- Joins a cross brace to a leg of a drone's landing gear. The braces carry a tray, and keep the legs from spreading on landing.
- Leg: smooth tube, 22.2 mm in diameter, which must not be drilled here. The joint's height is set at assembly.
- Brace: tube 15.9 mm in diameter with a 1.2 mm wall. Its axis meets the leg's, tilted 10.4° from square toward the leg's upper end. It stops 24.3 mm from the leg's axis and has a cross hole for an M4 bolt at 36 mm.
- Load: 33 N down, the share of a 12 kg hose that hangs from the tray.
- Spray and grit.
- Make 800 a year.

An undrilled leg that is set at assembly calls for a clamp. One slit block grips both tubes: a ring with a 22.3 mm bore round the leg, and a 16 mm socket for the brace. A 2 mm slit runs through both, and two M4 bolts close it.

The first bolt sits 17.7 mm from the leg's axis, between the tubes, where it tightens the ring. The second, at 36 mm, also passes through the brace, so that the brace cannot pull out. With 2 kN in the first bolt, friction holds some hundreds of newtons against the 33 N.

It is milled from 6061-T6 flat bar. The arm with the socket is 21 mm wide, which leaves 2.5 mm beside the socket. The block reaches 21 mm up the leg but only 11 mm down, because the tilted socket rises as it runs out. That socket is bored on an angle plate. The ring's wall is 3 mm, thin enough to close on the leg.

The model, in build123d:

```python
"""Leg tee."""

import math
from collections import namedtuple
from build123d import *

Y = Vector(0, 1, 0)
CORNERS = [(-1, -1), (1, -1), (-1, 1), (1, 1)]  # front left, front right, rear left, rear right
Bore = namedtuple("Bore", "at way d depth pitch blind reamed", defaults=(0, False, False))  # a hole: mouth, direction, size; with a pitch it is tapped
CLEAR = {3: 3.4, 4: 4.5, 5: 5.5, 6: 6.6, 8: 9}


def sin(a): return math.sin(math.radians(a))


def cos(a): return math.cos(math.radians(a))


def plain(at, way, d, depth, **more):
    return Bore(Vector(at), Vector(way), d, depth, **more)


SLIT = 2
LEG_LEAN = 11.5
LEG_RAKE = 25
LEG_DOWN = [Vector(sx * sin(LEG_LEAN) * cos(LEG_RAKE), sy * sin(LEG_RAKE), -cos(LEG_LEAN) * cos(LEG_RAKE)) for sx, sy in CORNERS]
LEG_SKEW = math.degrees(math.asin(LEG_DOWN[1].X))
LEG_SEAT = 22.3
BRACE_SEAT = 16
Tee = namedtuple("Tee", "bore skew low high floor bolt end")  # a slit ring with a socket for a brace; low and high are measured along the leg, floor and bolt along the brace, end square to the leg
LEG_TEE = Tee(LEG_SEAT, LEG_SKEW, -11, 21, 24, 36, 48)
TEE_W, TEE_WALL = 21, 3


def drill(holes):
    """Cuts the holes into the piece that is being built. A blind thread has three pitches of core hole under it."""
    for hole in holes:
        add(Solid.make_cylinder(hole.d / 2, hole.depth + 1.5, Plane(hole.at - hole.way * 1.5, z_dir=hole.way)), mode=Mode.SUBTRACT)
        if hole.pitch and hole.blind:
            add(Solid.make_cylinder((hole.d - hole.pitch) / 2, hole.depth + 3 * hole.pitch, Plane(hole.at, z_dir=hole.way)), mode=Mode.SUBTRACT)


def tee_section(tee):
    with BuildSketch() as section:
        Circle(tee.bore / 2 + TEE_WALL)
        Rectangle(tee.end, TEE_W, align=(Align.MIN, Align.CENTER))
        fillet([v for v in section.vertices() if 0 < v.X < tee.bore / 2 + TEE_WALL - 1], 6)
        Circle(tee.bore / 2, mode=Mode.SUBTRACT)
        Rectangle(tee.end, SLIT, align=(Align.MIN, Align.CENTER), mode=Mode.SUBTRACT)
    return section.sketch


def tee_way(tee):
    return Vector(cos(tee.skew), 0, sin(tee.skew))


def tee_screws(tee):
    return [tee_way(tee) * s for s in (tee.bore / 2 + 6.5, tee.bolt)]


def tee_holes(tee):
    return [plain(p + Y * TEE_W / 2, -Y, CLEAR[4], TEE_W) for p in tee_screws(tee)]


tee = LEG_TEE

with BuildPart() as clamp:
    extrude(Plane.XY.offset(tee.low) * tee_section(tee), amount=tee.high - tee.low)
    drill([plain(tee_way(tee) * (tee.end + 3), -tee_way(tee), BRACE_SEAT, tee.end + 3 - tee.floor)] + tee_holes(tee))

result = clamp.part
```
